We need the gold emblem for the chest of a toy cat: a small bell that a child sees from the front. It sits on a convex, double-curved chest skin, whose surface you get as a file. The datum is a 3.05 mm hole that runs straight back through the 2.5 mm wall. The collar's lower edge is 10 mm above the hole's centre, and a seam that must stay uncovered is 11.5 mm below it. Nothing limits the width.

It must lie close to the skin all round, with no edge to get a fingernail under. If a child does get hold of it, it has to stand a pull of 90 N. It is for indoor use, with much handling. We need 50,000 a year.

The emblem has to follow a curved skin, so I take its back from the chest surface itself, set off by 0.04 mm, and give it 1.1 mm of thickness straight forward. Everything then draws in one direction and the mould needs no slides.

It is moulded in ABS and lacquered gold. The back is masked, because glue should hold on bare plastic and not on paint. The bell's body is 20 by 18 mm, about 280 mm², so a 90 N pull puts only 0.3 MPa on the glue.

A 2.95 mm peg enters the hole with 0.05 mm a side and sets the position. The bell's face slopes back toward the collar, so a square front end that passes it by 0.2 mm at the peg's centre would stand up to 0.7 mm proud at the top. The peg's front end therefore follows the skin and stops half-way inside the bell's thickness, and the face stays whole. The peg is round and does not stop the bell turning, so the bell is set upright as it is glued. A band 23 mm wide, a crown at the top, and a round hole with a slot below make it read as a bell. It reaches 9.6 mm above the peg's centre and 9 mm below, which clears the seam by 2.5 mm. To the collar it leaves 0.4 mm, or 0.35 mm once the peg's play is taken up. A crown 0.3 mm higher would leave only 0.1 mm, half of it lost to that play, and with moulding tolerances it could touch.

The part in CadQuery (millimetres):

```python
"""Tag. A bell, shaped to the chest. Drawn where it sits on the cat: z is up, the front faces -x, and the hole's axis lies at y = 0, z = 108.5."""

import math
import cadquery as cq


COLLAR_AT, COLLAR_LEAN, COLLAR_R = (-46, 0, 127.5), 19, 27.5
CHEST = [(27, 119, 10, 77, 20, 2.6, 2.6, 0.3), (2.5, 121, -1, 76.5, 22, 1.9, 3, 0.38), (-6.5, 123.3, -20, 69, 28, 2.4, 2.15, 0.23), (-10.5, 125.5, -41.5, 61.5, 32, 2.7, 2.2, 0.24),
         (-14, 128.5, -64, 68.3, 34, 2.9, 2.5, 0.3), (-16.3, 131.4, -76.2, 84.6, 33.7, 2.6, 2.5, 0.39), (-18.4, 134.2, -76.8, 100, 32.2, 2.35, 2.4, 0.38)]
TAG_X, TAG_Z, TAG_R, TAG_T = -76, 108.5, 9.5, 1.1


def arch(half, mid, high, power, steps=12):
    """Evenly spaced points over half a section, from y = half to y = -half. power: 2 an ellipse, 5 nearly square."""
    fine = []
    for k in range(401):
        cos, rise = math.cos(k * math.pi / 400), math.sin(k * math.pi / 400) ** (2 / power) if 0 < k < 400 else 0
        across = half * math.copysign(abs(cos) ** (2 / power), cos)
        fine.append((0, across, mid + rise * high))
    run = [0]
    for a, b in zip(fine, fine[1:]):
        run.append(run[-1] + math.dist(a, b))
    points, i = [cq.Vector(fine[0])], 0
    for k in range(1, steps):
        s = run[-1] * k / steps
        while run[i + 1] <= s:
            i += 1
        a, b = cq.Vector(fine[i]), cq.Vector(fine[i + 1])
        points.append(a + (b - a) * ((s - run[i]) / (run[i + 1] - run[i])))
    return [*points, cq.Vector(fine[-1])]


def section(half, length, above, below, mid):
    """The outline of a row, all round."""
    top, bottom = arch(half, mid, length - mid, above), arch(half, mid, -mid, below)
    points = bottom[6:0:-1] + top + bottom[11:5:-1]
    keel = cq.Vector(0, bottom[5].y - bottom[6].y, 0)
    return cq.Wire.assembleEdges([cq.Edge.makeSpline(points, tangents=[keel, keel], parameters=list(range(25)), scale=False)])


def eased(rows, count):
    """So many rows at even steps, on curves that pass through the given ones and never overshoot them."""
    steps = [math.hypot(b[0] - a[0], max(abs(v - u) for u, v in zip(a[1:5], b[1:5]))) for a, b in zip(rows, rows[1:])]
    rates = [[(v - u) / h for u, v in zip(a, b)] for a, b, h in zip(rows, rows[1:], steps)]
    slopes = [rates[0], *([2 * p * q / (p + q) if p * q > 0 else 0 for p, q in zip(a, b)] for a, b in zip(rates, rates[1:])), rates[-1]]
    out = []
    for i in range(count):
        s, k = i * sum(steps) / (count - 1), 0
        while k < len(steps) - 1 and s > steps[k]:
            s, k = s - steps[k], k + 1
        t, h = s / steps[k], steps[k]
        out.append(tuple((1 + 2 * t) * (1 - t) ** 2 * a + t * (1 - t) ** 2 * h * p + t * t * (3 - 2 * t) * b + t * t * (t - 1) * h * q
                         for a, b, p, q in zip(rows[k], rows[k + 1], slopes[k], slopes[k + 1])))
    return out


def elbow(rows, count=24):
    """The chest: a loft through sections that fan about the saddle of the back."""
    wires = []
    for bx, bz, fx, fz, half, above, below, share in eased(rows, count):
        back, belly = cq.Vector(bx, 0, bz), cq.Vector(fx, 0, fz)
        up, length = (back - belly).normalized(), (back - belly).Length
        plane = cq.Plane(origin=belly, xDir=cq.Vector(0, 1, 0).cross(up), normal=up)
        wires.append(section(half, length, above, below, share * length).moved(cq.Location(plane)))
    return cq.Solid.makeLoft(wires)


def chest_skin():
    dx, dz = COLLAR_R * math.cos(math.radians(COLLAR_LEAN)), COLLAR_R * math.sin(math.radians(COLLAR_LEAN))
    x, _, z = COLLAR_AT
    return elbow([*CHEST, (x + dx, z + dz, x - dx, z - dz, COLLAR_R, 2, 2, 0.5)])


slit = -3.8 - math.sqrt(1.4**2 - 0.65**2)  # where the slit meets the round hole
bell = (
    cq.Workplane("YZ", origin=(-90, 0, TAG_Z))
    .ellipse(TAG_R + 0.5, TAG_R - 0.5)
    .extrude(30)
    .pushPoints([(0, 0)])
    .slot2D(2 * TAG_R + 4, 3)
    .extrude(30)
    .pushPoints([(0, TAG_R - 3.5)])  # the crown stays 0.4 under the collar
    .circle(3.6)
    .extrude(30)
    .moveTo(-0.65, -8)
    .lineTo(-0.65, slit)
    .threePointArc((0, -3.8 + 1.4), (0.65, slit))
    .lineTo(0.65, -8)
    .close()
    .cutBlind(30)
)
patch = max(cq.Workplane(obj=chest_skin()).intersect(bell).faces("%BSPLINE").vals(), key=lambda face: face.Area())
plate = cq.Solid.extrudeLinear(patch.moved(cq.Location((-0.04, 0, 0))), cq.Vector(-TAG_T, 0, 0))

# The peg's front end follows the skin, half-way inside the bell, so that the face stays whole.
room = cq.Solid.extrudeLinear(patch.moved(cq.Location((5, 0, 0))), cq.Vector(-5 - TAG_T / 2, 0, 0))
peg = cq.Workplane("YZ", origin=(TAG_X - 0.6, 0, TAG_Z)).circle(2.95 / 2).extrude(0.6 + 2.6).intersect(room)

result = cq.Workplane(obj=plate).union(peg)
```
